The rear wall of a driverless cart carries a start and a stop button. When the cart backs into something, its bumper is pushed in until its face stands only 19 mm out from the wall. The buttons must not be hit then.

- Holds one standard 22 mm control: hole 22.3 mm, with a 3.2 mm notch that reaches 12.95 mm from the centre.
- The stop head is 40 mm across and stands 23 mm above its panel; the start head is 30 mm across and 14 mm high. Either may be fitted.
- A hand must find and twist the stop head.
- The wall is painted 1.5 mm steel, and its opening can be cut to suit.
- Room from the button's axis: 32 mm down, 38 mm up, 60 mm to either side.
- Indoors, dusty. 400 a year.

On the wall itself the stop head would stand 4 mm beyond the pushed-in bumper. I set the button's seat 16 mm behind the wall's outer face. The stop head then stands out by 7 mm, which leaves 12 mm to the bumper's face, and it can still be seen and gripped.

The pocket is a tray of 1.5 mm steel, laser cut and bent, because it is welded behind a wall of the same steel and painted with it. Inside it measures 80 x 56 mm. That leaves 20 mm beside the stop head for fingers and 8 mm above and below, within the room given.

The four walls are 14.5 mm high, so they end on the wall's inner face. They stop short of each other at the corners, so the blank folds without a clash. The notched hole in the floor keeps the control from turning when the head is twisted.

CAD program (build123d, mm):

```python
"""Button pocket. A tray whose four walls are welded behind the rear wall; the button stands on its floor, z = 0."""

from itertools import pairwise
from build123d import *

SHEET = 1.5
CONTROL_HOLE, CONTROL_NOTCH, CONTROL_NOTCH_END = 22.3, 3.2, 12.95  # IEC 60947-5-1 panel hole
POCKET, POCKET_DEEP, POCKET_RELIEF = (80, 56), 16, 0.5  # the rear buttons stand in pockets, 12 mm and more behind the face of the pushed-in bumper


def beside(points, t):
    """The polyline that lies t to the left of points."""
    ways = [(Vector(b) - Vector(a)).normalized() for a, b in pairwise(points)]
    lefts = [Vector(-w.Y, w.X) for w in ways]
    mitres = [lefts[0], *((a + b) / (1 + a.dot(b)) for a, b in pairwise(lefts)), lefts[-1]]
    return [(x + m.X * t, y + m.Y * t) for (x, y), m in zip(points, mitres)]


def outline(points):
    """A polygon that faces +z, whichever way its points run."""
    turning = sum(a[0] * b[1] - b[0] * a[1] for a, b in pairwise([*points, points[0]]))
    with BuildSketch() as flat:
        Polygon(*(points if turning > 0 else points[::-1]), align=None)
    return flat.sketch


def folded(points, t, r):
    """Section of bent sheet: one face follows points, the other lies t to their left; r is the inner radius."""
    other = beside(points, t)
    with BuildSketch() as section:
        add(outline([*points, *other[::-1]]))
        for k in range(1, len(points) - 1):
            left = (Vector(points[k]) - Vector(points[k - 1])).cross(Vector(points[k + 1]) - Vector(points[k])).Z > 0
            for corner, radius in ((points[k], r + t * left), (other[k], r + t * (not left))):
                fillet(section.vertices().sort_by_distance((*corner, 0))[0], radius)
    return section.sketch


def control_hole():
    with BuildSketch() as flat:
        Circle(CONTROL_HOLE / 2)
        Rectangle(CONTROL_NOTCH, CONTROL_NOTCH_END, align=(Align.CENTER, Align.MIN))
    return flat.sketch


with BuildPart() as pocket:
    for plane, across, along in ((Plane.XZ, *POCKET), (Plane.YZ, *POCKET[::-1])):
        with BuildSketch(plane):
            add(folded([(across / 2, POCKET_DEEP - SHEET), (across / 2, 0), (-across / 2, 0), (-across / 2, POCKET_DEEP - SHEET)], SHEET, SHEET))
        extrude(amount=along / 2 - SHEET - POCKET_RELIEF, both=True)
    with BuildSketch():
        add(control_hole())
    extrude(amount=-SHEET, mode=Mode.SUBTRACT)

result = pocket.part
```
